Between a servo motor and the strain wave gear above it, this piece must line up both and keep the gear's grease out of the motor. Taking the floor of the pedestal's seat as zero, the seat is Ø146 and 12 mm deep with an 11 mm ledge under it, open to Ø118; the gear stands on the pedestal's rim at 12 mm and has a Ø138 recess, 3 mm deep, in its underside, and round that a groove from Ø139.8 to Ø144, 1.1 mm deep, with a 1.5 mm O-ring. The motor hangs below on a Ø70 pilot 3 mm high and four M6 at Ø90, weighs 3.2 kg, gives up to 9.5 N m, and sends a Ø19 shaft with a Ø25 shoulder up into the gear, whose Ø36 hub sits on that shoulder at 4 mm. The motor has its own oil seal round the shaft; 100 sets are built a year.

Alignment decides the form: one turned disc of 6061 carries both the motor's bore and the gear's spigot, so their axes agree to lathe accuracy. The outside is Ø145.8, with 0.2 mm of play in the pedestal, which then only clamps it.

The rim is 11.9 mm thick, 0.1 mm under the seat's depth, so the gear rests on the pedestal and not on this flange. The gear's O-ring spans that gap and seals on the rim, squeezed by 0.3 mm. A spigot of Ø138 rises to 14 mm and stays 1 mm clear of the recess's floor.

The disc is also the floor of the grease room, so no screw hole may pierce it. Six M4 at Ø128, reached through the ledge, and the motor's four M6 are all blind from below. Beyond the drill points 1.7 and 1.3 mm of metal remain.

A step round the Ø70 bore takes an O-ring against the motor's face. The shaft and the gear's hub turn in a Ø44 hole, which clears the hub by 4 mm all round; there the motor's own oil seal keeps the grease out. The disc is anodised.

CAD program (build123d, mm):

```python
"""Motor flange."""

from math import cos, radians, sin
from typing import NamedTuple
from build123d import *

PITCH = {3: 0.5, 4: 0.7, 5: 0.8, 6: 1, 8: 1.25, 10: 1.5, 12: 1, 36: 1.5, 40: 1.5}
PILOT_PLAY = 0.04
SLIP_PLAY = 0.2
LEAD_IN = 0.5
UP = (0, 0, 1)


class Gear(NamedTuple):
    """A hat-type strain wave unit with a crossed roller bearing; z = 0 is the flexspline's flange."""
    outer_d: float
    outer_h: float
    inner_d: float
    height: float
    teeth_d: float
    recess_d: float
    outer_circle: float
    inner_circle: float
    screw: int
    seals: tuple
    ratio: int

    @property
    def bore(self):
        return self.teeth_d - 3


class Motor(NamedTuple):
    """An AC servo motor; z = 0 is the flange's face, and the shaft points to +z."""
    frame: float
    length: float
    pilot: float
    circle: float
    screw: int
    shaft_d: float
    shaft_l: float
    key: float
    brake: float = 0


SHOULDER_GEAR = Gear(170, 29, 135, 43, 102, 138, 158, 122, 6, ((140, 1.5), (106, 2)), 81)
FLEX_SPIGOT = 2
SHOULDER_MOTOR = Motor(80, 155, 70, 90, 6, 19, 35, 6)
MOTOR_PILOT_H = 3
MOTOR_SEAL_STEP = (2.05, 1.15)
SEAT_D = 146
SEAT_DEPTH = 12
FLANGE_CIRCLE = 128
FLANGE_SCREWS = 6
SHAFT_HOLE = 44


def ring(circle, count, z=0, start=0, x=0):
    return [(x + circle / 2 * cos(radians(start + 360 * k / count)), circle / 2 * sin(radians(start + 360 * k / count)), z) for k in range(count)]


def outline(points):
    """A sketch through (u, v) or (u, v, radius) corners."""
    with BuildSketch() as sketch:
        Polygon(*[p[:2] for p in points], align=None)
        for u, v, *radius in points:
            if radius and radius[0]:
                fillet(sketch.vertices().sort_by_distance((u, v, 0))[0], radius[0])
    return sketch.sketch


def turned(profile, mode=Mode.ADD):
    revolve(Plane.XZ * outline(profile), Axis.Z, mode=mode)


def broken(profile):
    """A turned profile; a corner written (r, z, c) is chamfered by c."""
    out = []
    for before, p, after in zip(profile[-1:] + profile[:-1], profile, profile[1:] + profile[:1]):
        if len(p) == 2:
            out.append(p)
            continue
        for other in (before, after):
            step = (Vector(other[:2]) - Vector(p[:2])).normalized() * p[2]
            out.append((p[0] + step.X, p[1] + step.Y))
    return out


class Holes(NamedTuple):
    """Like holes: their mouths, the way that the drill goes, and their sizes."""
    spots: list
    way: tuple
    d: float
    depth: float
    thread: bool = False
    through: bool = True
    counterbore: tuple = ()
    countersink: float = 0
    flat: bool = False
    ream: bool = False

    @property
    def core(self):
        return round(self.d - (PITCH[self.d] if self.thread else 0.2), 1) if self.thread or self.ream else self.d

    @property
    def drilled(self):
        return self.depth + (0 if self.through else 1.6 * PITCH[self.d] if self.thread else 0.6 * self.ream)

    @property
    def mouths(self):
        return [Plane(spot, z_dir=-Vector(self.way)).location for spot in self.spots]

    @property
    def seats(self):
        """Where the heads of the screws bear."""
        return [mouth * Pos(0, 0, -self.counterbore[1] if self.counterbore else 0) for mouth in self.mouths]


def tapped(size, spots, way, depth, through=False, flat=False):
    return Holes(spots, way, size, depth, True, through, flat=flat)


def drill(*sets):
    top = (Align.CENTER, Align.CENTER, Align.MAX)
    for holes in sets:
        with Locations(*holes.mouths):
            Cylinder(holes.d / 2, holes.depth, align=top, mode=Mode.SUBTRACT)
            if holes.drilled > holes.depth:
                Cylinder(holes.core / 2, holes.drilled, align=top, mode=Mode.SUBTRACT)
            if holes.counterbore:
                Cylinder(holes.counterbore[0] / 2, holes.counterbore[1], align=top, mode=Mode.SUBTRACT)
            if holes.countersink:
                Cone(0, holes.countersink / 2, holes.countersink / 2, align=top, mode=Mode.SUBTRACT)


def turned_piece(profile, *holes):
    with BuildPart() as part:
        turned(broken(profile))
        drill(*holes)
    return part.part


def pilot(d):
    """The radius of a spigot for a bore of this diameter."""
    return (d - PILOT_PLAY) / 2


def sealed_seat(m, face, way):
    """The mouth of a motor's seat, from its bore outward, with a step for the O-ring."""
    r, (width, depth) = m.pilot / 2, MOTOR_SEAL_STEP
    return [(r, face + way * depth, 0.3), (r + width, face + way * depth), (r + width, face)]


C = LEAD_IN
FLANGE_T, FLANGE_TOP = SEAT_DEPTH - 0.1, SEAT_DEPTH + FLEX_SPIGOT
FLANGE_PROFILE = [*sealed_seat(SHOULDER_MOTOR, 0, 1), ((SEAT_D - SLIP_PLAY) / 2, 0, 1), ((SEAT_D - SLIP_PLAY) / 2, FLANGE_T, C), (pilot(SHOULDER_GEAR.recess_d), FLANGE_T), (pilot(SHOULDER_GEAR.recess_d), FLANGE_TOP, C),
                  (SHAFT_HOLE / 2, FLANGE_TOP, C), (SHAFT_HOLE / 2, MOTOR_PILOT_H + 1), (SHOULDER_MOTOR.pilot / 2, MOTOR_PILOT_H + 1)]
FLANGE_HOLES = [tapped(4, ring(FLANGE_CIRCLE, FLANGE_SCREWS), UP, 10.2), tapped(6, ring(SHOULDER_MOTOR.circle, 4, 0, 45), UP, 9.6)]

result = turned_piece(FLANGE_PROFILE, *FLANGE_HOLES)
```
